A robot's rear axle rocks about a lengthwise shaft, and this part holds that shaft's bearings on the floor plate. From the shaft axis and the part's rear face: the floor is 35 mm below, with 5.5 mm holes at x = ±22, 22 and 50 mm forward, and two 4 mm pins standing 5.2 mm proud on the centre line, 8 and 52 mm forward. Two 42 x 12 mm bearings with a 30 mm spacer go in from the rear, where a cover with 4.5 mm holes on a 42 mm square retains them. The axle pushes up with 200 N, 75 mm behind the rear face, and drive torque adds 24 N m in the same plane. A deck lies 65 mm above the axis; 200 a year.

Both bearings must share one axis, so I mill the housing from a solid 6061 block and bore both seats from the rear in one setting.

The 42 mm bore is 54 mm deep, the nominal length of bearings and spacer, and the cover keeps the stack in. Each bearing may be up to 0.12 mm narrow, so the two can leave 0.24 mm of end play, besides the tolerances of bore and spacer; a shim ring between the rear bearing's outer ring and the cover takes it up. A 6 mm lip with a 36 mm hole stops the front bearing and lets the shaft's end through.

The bearing centres are 42 mm apart. The axle load gives 200 x 81 = 16 N m about the rear one, and drive torque brings it to 40. That is about 960 N on the front bearing and 1,160 N on the rear, so 9 mm of wall at the sides and top is ample.

Four M5 threads from below hold the block down. A reamed hole and a slot fit over the two pins. They aim the shaft along the robot, and the slot absorbs any error in the pins' spacing. The block is 60 x 60 x 65 mm and anodised.

The model, in FreeCAD:

```python
"""Swing housing."""

import FreeCAD as App
import Part
from FreeCAD import Vector

DOWN = Vector(0, 0, -1)
AFT = Vector(0, 1, 0)
SIDES = (1, -1)
PITCH = {3: 0.5, 4: 0.7, 5: 0.8, 8: 1.25, 10: 1.5, 12: 1.75}
DOWEL_SLIP = 4.03
DOWEL_SLOT = 6
DOWEL_DRILL = 3.8
DOWEL_DEPTHS = (6, 7.5)


def both(points):
    """The points and their mirror images across the centre plane, the left side first."""
    return [(side * p[0], *p[1:]) for side in SIDES for p in points]


def grid(x, y, wide, long):
    """The four corners of a hole pattern."""
    return [(x + i * wide / 2, y + j * long / 2) for i in SIDES for j in SIDES]


def level(points, z):
    return [Vector(x, y, z) for x, y in points]


def upright(points, y):
    return [Vector(x, y, z) for x, z in points]


WHEEL_R = 90
FLOOR_Z = 55
SWING_BEARING, SWING_SPACER_L = (20, 42, 12), 30  # 6004 bearings
HOUSING = (60, 60, 65)
HOUSING_LIP = 36
HOUSING_R = 8
HOUSING_SCREWS, HOUSING_DOWELS = both([(22, -50), (22, -22)]), [(0, -52), (0, -8)]
COVER_SCREWS = grid(0, 0, 42, 42)
SWING_SEAT_L = 2 * SWING_BEARING[2] + SWING_SPACER_L


def drill(shape, points, way, d, depth):
    """Holes in the face that looks along way."""
    for p in points:
        shape = shape.cut(Part.makeCylinder(d / 2, depth, p, way * -1))
    return shape


def tap(shape, points, way, size, depth):
    """Blind tapped holes, drilled three pitches deeper than the thread."""
    shape = drill(shape, points, way, size, depth)
    return drill(shape, points, way, size - PITCH[size], depth + 3 * PITCH[size])


def seat_dowels(shape, points, way):
    """A reamed hole and a slot, which slip over two pins that stand in line along y."""
    hole, slot = points
    shape = drill(shape, points, way, DOWEL_DRILL, DOWEL_DEPTHS[1])
    shape = drill(shape, [hole], way, DOWEL_SLIP, DOWEL_DEPTHS[0])
    along = AFT * ((DOWEL_SLOT - DOWEL_SLIP) / 2)
    across = AFT.cross(way) * (DOWEL_SLIP / 2)
    end = AFT * (DOWEL_SLOT / 2)
    a, b = slot + along + across, slot + along - across
    c, d = slot - along - across, slot - along + across
    mouth = Part.Wire([
        Part.Arc(a, slot + end, b).toShape(),
        Part.LineSegment(b, c).toShape(),
        Part.Arc(c, slot - end, d).toShape(),
        Part.LineSegment(d, a).toShape(),
    ])
    return shape.cut(Part.Face(mouth).extrude(way * -DOWEL_DEPTHS[0]))


SIDE_THREAD = 9
HOUSING_LOW, HOUSING_THREAD = FLOOR_Z - WHEEL_R, 14

housing = Part.makeBox(
    HOUSING[0], HOUSING[1], HOUSING[2], Vector(-HOUSING[0] / 2, -HOUSING[1], HOUSING_LOW)
)
top_edges = [
    e for e in housing.Edges
    if e.CenterOfMass.z > HOUSING_LOW + HOUSING[2] - 0.1
    and abs(e.CenterOfMass.x) > HOUSING[0] / 2 - 0.1
]
housing = housing.makeFillet(HOUSING_R, top_edges)
housing = drill(housing, [Vector(0, 0, 0)], AFT, HOUSING_LIP, HOUSING[1])
housing = drill(housing, [Vector(0, 0, 0)], AFT, SWING_BEARING[1], SWING_SEAT_L)
housing = housing.cut(
    Part.makeCone(SWING_BEARING[1] / 2 + 0.4, SWING_BEARING[1] / 2, 0.4, Vector(0, 0, 0), AFT * -1)
)
housing = tap(housing, upright(COVER_SCREWS, 0), AFT, 4, SIDE_THREAD)
housing = tap(housing, level(HOUSING_SCREWS, HOUSING_LOW), DOWN, 5, HOUSING_THREAD)
housing = seat_dowels(housing, level(HOUSING_DOWELS, HOUSING_LOW), DOWN)

result = housing.removeSplitter()
Part.show(result)
```
